- One of two equal links, one above the other, that let a mower's cutting deck rise 15 mm and stay level.
- Datum: the frame pivot, on the centreline; x toward the deck.
- 5 mm pins at x = 0 (frame) and x = 85 mm (deck). Frame and deck fill the width between y = ±41.1 mm; clips on the pins leave room out to ±45.5 mm.
- Swing: 0 to 10 degrees upward.
- The motor housing, 78 mm across, is centred on the deck pivot.
- Two fixed posts, 8 mm across, come up at (24.4, ±35) and reach through the lower link's plane at the lowest cut.
- Blocks on the frame, 12 mm above the pivot, y = 37 to 41 mm on both sides and reaching to x = 38 mm, must end the lower link's swing.
- Deck: 13 N, 38 N in shocks, plus sideways knocks.
- Dry and dusty; 60,000 a year.

Sideways knocks would rack two loose arms, so both arms of a link are one moulding. PA6-GF30 is stiff, and the steel pins can turn in it directly.

The arms are 4 mm thick and 12 mm high, with their inner faces at ±41.3 mm, a small clearance beside frame and deck. The eyes are 5.2 mm. A 3 mm plate joins the arms between 12 and 38 mm from the frame pivot, which leaves about 8 mm to the motor housing. A rib along each edge makes the plate over four times as stiff in bending, but only about a tenth stiffer in twisting, which is left mainly to the plate itself.

The rear rib has a second job: its top edge meets the frame's blocks at 10 degrees and ends the float, on both sides at once and not on one arm. Two 11 mm holes clear the fixed posts. The upper link doesn't need them, but one shape for both saves a mould and a mix-up.

The mould parts at mid-height, and two slides form the eyes.

CAD program (build123d, mm):

```python
"""Link."""

import math
from functools import cache
from build123d import *

DRAFT, LEAST_DRAFT = math.tan(math.radians(1)), math.tan(math.radians(0.6))
DECK_X = 153
LINK_L = 85
LINK_Y = 41.3
LINK_T = 4
LINK_H = 12
LINK_RIBS = (13.5, 36.5)
PIN_D = 5
PIVOT_X = DECK_X - LINK_L
CLAMP_R = 70


def oblong(x0, x1, y0, y1, r=0):
    return [(x0, y0, r), (x1, y0, r), (x1, y1, r), (x0, y1, r)]


def polar(r, degrees, centre=(0, 0)):
    return centre[0] + r * math.cos(math.radians(degrees)), centre[1] + r * math.sin(math.radians(degrees))


def outline(corners, grow=0, z=0):
    """A polygon of corners (x, y, radius) at height z, grown all round."""
    points = [Vector(c[0], c[1], z) for c in corners]
    count = len(points)
    hand = math.copysign(1, sum(points[k - 1].cross(points[k]).Z for k in range(count)))
    rounds = []
    for k, corner in enumerate(corners):
        a, b = (points[k] - points[k - 1]).normalized(), (points[(k + 1) % count] - points[k]).normalized()
        turn = math.atan2(a.cross(b).Z, a.dot(b))
        tip = points[k] + Vector(a.Y + b.Y, -a.X - b.X) * (hand * grow / (1 + a.dot(b)))
        radius = max(corner[2] + grow * math.copysign(1, turn * hand), 0.3) if corner[2:] and corner[2] else 0
        leg = radius * math.tan(abs(turn) / 2)
        rounds.append((tip - a * leg, a, tip + b * leg, radius))
    edges = []
    for k, (start, way, end, radius) in enumerate(rounds):
        if radius:
            edges.append(Edge.make_tangent_arc(start, way, end))
        edges.append(Edge.make_line(end, rounds[(k + 1) % count][0]))
    return Wire(edges)


def prism(corners, *levels):
    """An outline drawn through levels (z, grown by): draft, chamfers and steps."""
    return Solid.make_loft([outline(corners, grow, z) for z, grow in levels], ruled=True)


def tapered(corners, z0, z1, grow=0, draft=DRAFT):
    """An outline that has its size at z0 and narrows toward z1."""
    return prism(corners, (z0, grow), (z1, grow - abs(z1 - z0) * draft))


def slab(corners, z0, z1, grow=0):
    return Solid.extrude(Face(outline(corners, grow, z0)), (0, 0, z1 - z0))


def across(corners, y0, y1, grow=0):
    """A side view (x, z, radius), drawn from y0 to y1."""
    return Plane.XZ * slab(corners, -y1, -y0, grow)


def turned(profile, at=(0, 0)):
    """A profile (radius, z[, corner radius]) turned about an upright axis."""
    return Pos(at[0], at[1]) * Solid.revolve(Plane.XZ * Face(outline(profile)), 360, Axis.Z)


def peg(at, d, z0, z1, draft=DRAFT):
    """A round that has diameter d at z0 and narrows toward z1."""
    end = d / 2 - abs(z1 - z0) * draft
    return turned([(0, z0), (d / 2, z0), (end, z1), (0, z1)], at)


def bore(at, d, z0, z1):
    return peg(at, d, z0, z1, 0)


def rib(a, b, z0, z1, root=2):
    """A rib from a to b that stands on z0 and thins toward z1."""
    length, angle = math.dist(a, b), math.degrees(math.atan2(b[1] - a[1], b[0] - a[0]))
    return Pos(*a) * Rot(Z=angle) * tapered(oblong(0, length, -root / 2, root / 2), z0, z1, draft=LEAST_DRAFT)


def rounded(x0, x1, half, r):
    return oblong(x0, x1, -half, half, r)


def clamp_screws():
    return [polar(CLAMP_R, a, (DECK_X, 0)) for a in range(30, 360, 60)]


@cache
def make_link():
    half = LINK_H / 2
    with BuildPart() as link:
        for side in (-1, 1):
            arm = oblong(-10, LINK_L + 10, *sorted((side * LINK_Y, side * (LINK_Y + LINK_T))))
            add(prism(arm, (-half, -0.1), (0, 0), (half, -0.1)) & across(oblong(-half, LINK_L + half, -half + 0.01, half - 0.01, half - 0.1), -50, 50))
        add(slab(rounded(12, 38, LINK_Y + 1, 0), -1.5, 1.5))
        add([bore((x - PIVOT_X, y), 11, -2, 2) for x, y in clamp_screws()[2:4]], mode=Mode.SUBTRACT)  # room for the two fixed posts
        add([rib((x, -LINK_Y - 1), (x, LINK_Y + 1), 0, half - 0.5, 2.2) for x in LINK_RIBS])
        with BuildSketch(Plane.XZ):
            with Locations((0, 0), (LINK_L, 0)):
                Circle(PIN_D / 2 + 0.1)
        extrude(amount=50, both=True, mode=Mode.SUBTRACT)
    return link.part


result = make_link()
```
